Two pivot hubs on a palletizing arm need their outer ends closed, to keep grease in and dust and splashing water out (IP54). One design serves both, so 600 a year.

With the hub's machined end face as datum: the hub is 139 mm across and its bearing bore 90 mm. Round the bore a recess, 98 mm across and 2.3 mm deep, holds an O-ring of 3 mm cord, which the closure must press flat to the recess's depth. Four M5 threads lie on a 116 mm circle, at 45° to the axes. Inside, screw heads on the shaft end 4 mm below the face and move with the pivot. There is no pressure and no outside load, but cables hang nearby and must not catch on anything.

Nothing loads this part except the O-ring, so a flat disc is enough. A flat inner face also keeps the full 4 mm to the moving screw heads, and it squeezes the cord from 3 to 2.3 mm, or 23%.

It is laser-cut from mild steel S235, 4 mm thick. That thickness lets the heads of M5 countersunk screws, about 3 mm high, sink flush, so no cable can catch on them. It also keeps the disc stiff between four screws that stand 82 mm apart.

The diameter is 138 mm, about 0.5 mm inside the hub's edge all round, so no lip stands out to catch a cable. The holes are drilled and countersunk through a jig after cutting. Powder coating, masked where it must seal, protects the steel.

CAD program (OpenSCAD, mm):

```openscad
// Hub cover.

$fn = 96;
eps = 0.01;

HUB_RADIUS = 70;
CLEARANCE = 5.5;
COUNTERSINK = 11.2;
HOLE_CIRCLE = 116;
COVER_THICK = 4;

module ring(circle, count, start = 0) {
    for (k = [0 : count - 1])
        rotate([0, 0, start + 360 * k / count])
            translate([circle / 2, 0, 0])
                children();
}

// Holes for screws ISO 10642 M5.
module countersunk(thickness) {
    translate([0, 0, -eps])
        cylinder(h = thickness + 2 * eps, d = CLEARANCE);
    translate([0, 0, thickness - COUNTERSINK / 2])
        cylinder(h = COUNTERSINK / 2 + eps, r1 = 0, r2 = COUNTERSINK / 2 + eps);
}

difference() {
    cylinder(h = COVER_THICK, r = HUB_RADIUS - 1, $fn = 360);
    ring(HOLE_CIRCLE, 4, 45)
        countersunk(COVER_THICK);
}
```
